Inside a tracked robot's hull, a worm reducer is bolted to the side wall by its outer face only, and this part ties its inner face to the hull's end plate; 100 are needed a year. Take the drive axis on that inner face as datum, with x towards the robot's other end, y towards the hull's middle and z up: the reducer has a 55 mm spigot, 2.5 mm high, and four M6 threads on a 65 mm circle at 45 degrees, while the end plate's inner face is at x -62, with M6 bolts entering from outside at y 26, z -30 and 60. The drive reacts with up to 25 N m about the axis and 720 N along x, and no spanner reaches behind the end plate once the unit is in.

Two faces at right angles call for one bent sheet. I use 3 mm 5052 aluminium, which bends without cracking at a 4 mm inside radius, cut by laser.

The end bolts need captive threads, so the foot has two 8.7 mm holes for M6 clinch nuts. It reaches 38 mm inboard and the bracket is 114 mm high, 12 mm past each bolt. If the bracket took all 720 N, the foot would bend at 720 x 24.5 / (114 x 3² / 6) = 103 MPa, about half the alloy's yield.

A 55.6 mm hole clears the spigot. Only 1.4 mm of metal is left between it and the 6.6 mm screw holes, so those four are drilled instead of burnt. The upper front corner is cut off at a slant.

The part in build123d (millimetres):

```python
"""Right bracket. Ties the reducer to the end plate. Origin: the drive axis on the reducer's inner face."""

import math
from build123d import *

CLEAR = {3: 3.4, 4: 4.5, 5: 5.5, 6: 6.6, 8: 9}  # ISO 273 medium
CLINCH_HOLE = {3: 4.2, 5: 6.4, 6: 8.7}
SHEET = 2
PLATE = 3
LIGHT_BEND_R = 4  # 3 mm aluminium
BELT_T = 6
TREAD_H = 11
TRACK_T = BELT_T + TREAD_H
SPROCKET_D = 180
AXIS_Z = TRACK_T + SPROCKET_D / 2  # sprockets and idlers
HULL_W = 260
HULL_X0 = -64
SIDE_Y = HULL_W / 2
WALL_Y = SIDE_Y - SHEET
END_BOLT_Y, END_BOLT_Z = 38, (77, 167)
HOUSING_FLANGE = 8
CASE_W = 56
SPIGOT_D = 55
CASE_PCD = 65
REDUCER_Y = WALL_Y - HOUSING_FLANGE - CASE_W / 2
BRACKET_Y = REDUCER_Y - CASE_W / 2
BRACKET_FOOT, BRACKET_NOSE, BRACKET_MARGIN = 38, 41, 12


def polar(r, angle):
    return r * math.cos(math.radians(angle)), r * math.sin(math.radians(angle))


def circle_of(pcd, count, start=0):
    return [polar(pcd / 2, start + 360 * k / count) for k in range(count)]


CASE_HOLES = circle_of(CASE_PCD, 4, 45)


def folded(points, thickness, radius):
    """Section of a bent sheet, from the corners of its middle line and the inside radius."""
    with BuildSketch() as section:
        with BuildLine():
            FilletPolyline(*points, radius=radius + thickness / 2)
        trace(line_width=thickness)
    return section.sketch


back = HULL_X0 + SHEET
low, high = END_BOLT_Z[0] - AXIS_Z - BRACKET_MARGIN, END_BOLT_Z[1] - AXIS_Z + BRACKET_MARGIN
with BuildPart() as bracket:
    with BuildSketch(Plane.XY.offset(low)):
        add(folded([(back + PLATE / 2, BRACKET_FOOT), (back + PLATE / 2, PLATE / 2), (BRACKET_NOSE, PLATE / 2)], PLATE, LIGHT_BEND_R))
    extrude(amount=high - low)
    with BuildSketch(Plane.XZ):
        Polygon((-BRACKET_NOSE, high), (BRACKET_NOSE, -low), (BRACKET_NOSE, high), align=None)
        Circle(SPIGOT_D / 2 + 0.3)
        with Locations(*CASE_HOLES):  # the size 30 reducer's flange: spigot 55, M6 on a 65 circle
            Circle(CLEAR[6] / 2)
    extrude(amount=-PLATE, mode=Mode.SUBTRACT)
    with BuildSketch(Plane.YZ.offset(back)):
        with Locations(*[(BRACKET_Y - END_BOLT_Y, z - AXIS_Z) for z in END_BOLT_Z]):
            Circle(CLINCH_HOLE[6] / 2)
    extrude(amount=PLATE, mode=Mode.SUBTRACT)
    fillet(bracket.edges().filter_by(Axis.Y).group_by(Axis.X)[-1] + bracket.edges().filter_by(Axis.X).group_by(Axis.Y)[-1], 4)

result = bracket.part
```
